The handle of a folding corkscrew is two flat plates with this part between them. It sets their gap and holds the folding knife and worm in position.

Datum: lever rivet, x toward the nose, y toward the back, mm.
- Tangs in the gap: worm 1.95 thick, knife 1.9. Both must turn freely.
- Located by 3 mm pins at (0, 0) and (−49.3, 8.3), and a 2 mm rivet at (−54.5, 9.7).
- Worm pivot (−21.8, −1.7): press from above on a flat 3.2 from the pivot, or 2.6 when folded; corners reach 3.84. Hold 120 N·mm.
- Knife pivot (−97.7, −0.6): press from below on flats 3.1 to 3.2 away; corners reach 4.1. Hold 80 N·mm. The open knife's stop shoulder stands at x = −100.4.
- The shut blade's lower edge rises from (−86.4, 0.1) through (−84, 2.5) and (−74.6, 6) to the tip at (−59, 10.8); the room below it is free.
- Plate edges: y −0.3 to 14.4 at x = −43.
- Dies can't cut slots or limbs under 1.2 sheet thicknesses.
- 100,000 a year.

Two tangs need pressing and the gap needs a filler, so one blank does both: a body on the three pins, with an arm toward each pivot. Sheet of 2 mm clears the thicker tang by 0.05 mm. I take stainless 420, blanked, drilled and hardened to 49 HRC, then grind 0.05 mm off both faces of the arms so that they don't rub on the plates.

Each arm is blanked 1 mm too far in, so it always presses on its tang. The worm's arm is 30.7 mm long and about 2.7 mm deep; 3EI/L³ gives 65 N/mm. Over the corner it lifts 1.64 mm and pushes 106 N. At x = −43, 21.2 mm from the load, that bends a 1.9 x 2.7 mm section to about 970 MPa, against some 1400 at yield. The slot above it is 2.5 mm wide, just over the die's 2.4.

The knife's arm is blanked to end square at x = −100.6. Bent down by the tang, its end draws forward to meet the open knife's shoulder at −100.4. Holding torque is to be tested.

The model, in CadQuery:

```python
"""Back spring."""

import cadquery as cq

CORE_T = 2
WORM_AT, FRONT_PIN_AT, KNIFE_AT = (-21.8, -1.7), (-49.3, 8.3), (-97.7, -0.6)
HANDLE = [(0.6, -4.7, 1.3), (7.6, 0.4, 4), (1.5, 7.3, 14), (-8, 11.5, 48), (-35, 15.1, 140), (-56, 13.6, 60), (-76, 8.7, 70),
          (-96.3, 7.3, 6), (-108, -1, 45), (-116.8, -9.7, 0.8), (-96.8, -8.5, 8), (-86.5, -2.2, 25), (-72, 0.7, 55),
          (-46, -0.7, 25), (-34.5, 0.9, 16), (-21.8, -5.8, 5), (-8.3, 1.4, 9.5)]
PIN_D, PLAY = 3, 0.1
LEVER_RIVET_D, LINER_RIVET_D = 3, 2  # shanks
PIN_HOLE, NOSE_HOLE, LINER_RIVET_HOLE = (d + PLAY for d in (PIN_D, LEVER_RIVET_D, LINER_RIVET_D))
SPRING_RIVET_AT = (-54.5, 9.7)
SPRING_HOLES = [(NOSE_HOLE, (0, 0)), (PIN_HOLE, FRONT_PIN_AT), (LINER_RIVET_HOLE, SPRING_RIVET_AT)]
KNIFE_FLAT, KNIFE_SHOULDER, KNIFE_PRELOAD = 3.2, 2.7, 1
WORM_FLAT, WORM_PRELOAD = 3.2, 1
KNIFE_PAD, ARM_END = KNIFE_AT[1] - KNIFE_FLAT, KNIFE_AT[0] - KNIFE_SHOULDER - 0.2  # the lift draws the end forward to the tang's shoulder
WORM_PAD = WORM_AT[1] + WORM_FLAT - WORM_PRELOAD
KNIFE_ROOT, WORM_ROOT, SAG_POWER = -58, -52.5, 1.8  # the arm's deflection grows with this power of the way from its root
RELIEF, RELIEF_TO = 0.05, (-18, 6)  # ground off both faces behind and below this corner, so that the arms run free
KNIFE_ROOM = [(-120, 20, 0), (-120, -20, 0), (ARM_END, -20, 0), (ARM_END, KNIFE_PAD, 0.3), (-94.4, KNIFE_PAD, 3), (-87, -0.1, 10),
              (-78, 3, 25), (-68, 4.4, 30), (KNIFE_ROOT, 4.8, 5), (KNIFE_ROOT, 20, 0)]
WORM_ROOM = [(-40, -8, 0), (-40, -0.1, 0), (-34, 0.7, 10), (-25.5, WORM_PAD, 5), (-19.5, WORM_PAD, 0.3), (-19.5, 3, 0.5), (-34, 3.3, 30), (-45, 2.2, 20),
             (WORM_ROOT, 3.3, 1.3), (WORM_ROOT, 5.9, 1.1), (-45, 4.7, 20), (-34, 5.8, 30), (-15.3, 5.6, 2), (-17.3, -2.5, 0.5), (-12.5, -1, 0), (-12.5, -8, 0)]


def profile(corners):
    points = [corner[:2] for corner in corners]
    sketch = cq.Sketch().polygon(points + points[:1])
    for x, y, radius in corners:
        if radius:
            sketch = sketch.reset().vertices(cq.selectors.NearestToPointSelector((x, y, 0))).fillet(radius)
    return sketch.reset()


def sprung(corners):
    """An outline as the knife's arm bends it when it is free."""
    return [(x, y + KNIFE_PRELOAD * max((x - KNIFE_ROOT) / (KNIFE_AT[0] - KNIFE_ROOT), 0) ** SAG_POWER, r) for x, y, r in corners]


def plate(corners):
    return cq.Workplane("XY", origin=(0, 0, CORE_T / 2)).placeSketch(profile(corners)).extrude(-CORE_T)


part = plate(sprung(HANDLE)).cut(plate(sprung(KNIFE_ROOM))).cut(plate(WORM_ROOM))
for d, place in SPRING_HOLES:
    part = part.pushPoints([place]).hole(d)
for side in (1, -1):
    part = part.cut(
        cq.Workplane("XY", origin=(RELIEF_TO[0] - 100, RELIEF_TO[1] - 20, side * CORE_T / 2))
        .box(100, 20, 2 * RELIEF, centered=(False, False, True))
    )

result = part
```
